Near the tip of a pallet fork, a free roller helps the empty fork climb over a pallet's bottom boards.

- Boards: 22 mm thick, with square edges.
- Axle: a fixed, hardened pin of 19.96 mm, 46 mm above the floor. Its supports are 138 mm apart.
- Fork's top face: 85 mm above the floor; the roller must stay below it. The top plate is 6 mm thick and has a window over the roller, 52 mm along the fork and 76 mm across, with its middle 1 mm behind the axle.
- Next roller behind: its rim comes to 43 mm from the axle.
- A sensor's steel tube passes along the fork. It starts 63 mm to one side of the middle, with its underside 23 mm above the axle's centre.
- Load: about 1 kN, in short bursts. No grease, because the place is full of dust.
- The roller must centre itself between the supports, without separate spacers.
- Required: 600 a year.

A big wheel climbs best, and the room sets how big. At 70 mm the roller stays 4 mm under the fork's top and 8 mm from the next roller. Its lowest point is 11 mm above the floor, so it meets a 22 mm board as an 11 mm step.

I turn it from acetal rod. It runs dry on the hardened pin and doesn't rust. Over the full length the bearing pressure is only 1,000 / (20 x 136) = 0.4 MPa, so it needs no bush. The bore is 20.3 mm, which leaves about 0.3 mm of play for swelling and dust.

The top of the roller stands 2 mm up into the fork's window. The tread is 64 mm wide with 2 mm chamfers, which leaves 6 mm to the window on each side. Beyond it a 30 mm hub runs out to 136 mm. It keeps the roller centred with 1 mm at each end, and passes 8 mm below the sensor's tube.

The model, in FreeCAD:

```python
"""Entry roller. Its axle lies along z, and the origin is the middle of the roller."""

import FreeCAD as App
import Part
from FreeCAD import Vector

PIN_BORE = 20
SIDE_GAP = 1
FORK_W = 170
FORK_T = 6
ENTRY_D = 70
ENTRY_W = 64
PIN_BOSS_T = 10
BOSS_L = FORK_W - 2 * (FORK_T + PIN_BOSS_T + SIDE_GAP)


def disc(diameter, start, end):
    """A round step along an axis."""
    return Part.makeCylinder(diameter / 2, end - start, Vector(0, 0, start))


def lead_in(part, size, *rims):
    """Chamfers the round edges given as (diameter, z)."""
    rounds = [e for e in part.Edges if isinstance(e.Curve, Part.Circle)]
    edges = [
        e for e in rounds
        if any(abs(2 * e.Curve.Radius - d) < 1e-3 and abs(e.Curve.Center.z - z) < 1e-3 for d, z in rims)
    ]
    return part.makeChamfer(size, edges)


def make_entry_roller():
    roller = disc(30, -BOSS_L / 2, BOSS_L / 2)
    roller = roller.fuse(disc(ENTRY_D, -ENTRY_W / 2, ENTRY_W / 2)).removeSplitter()
    roller = roller.cut(disc(PIN_BORE + 0.3, -BOSS_L / 2, BOSS_L / 2)).removeSplitter()
    return lead_in(roller, 2, (ENTRY_D, -ENTRY_W / 2), (ENTRY_D, ENTRY_W / 2))


result = make_entry_roller()
Part.show(result)
```
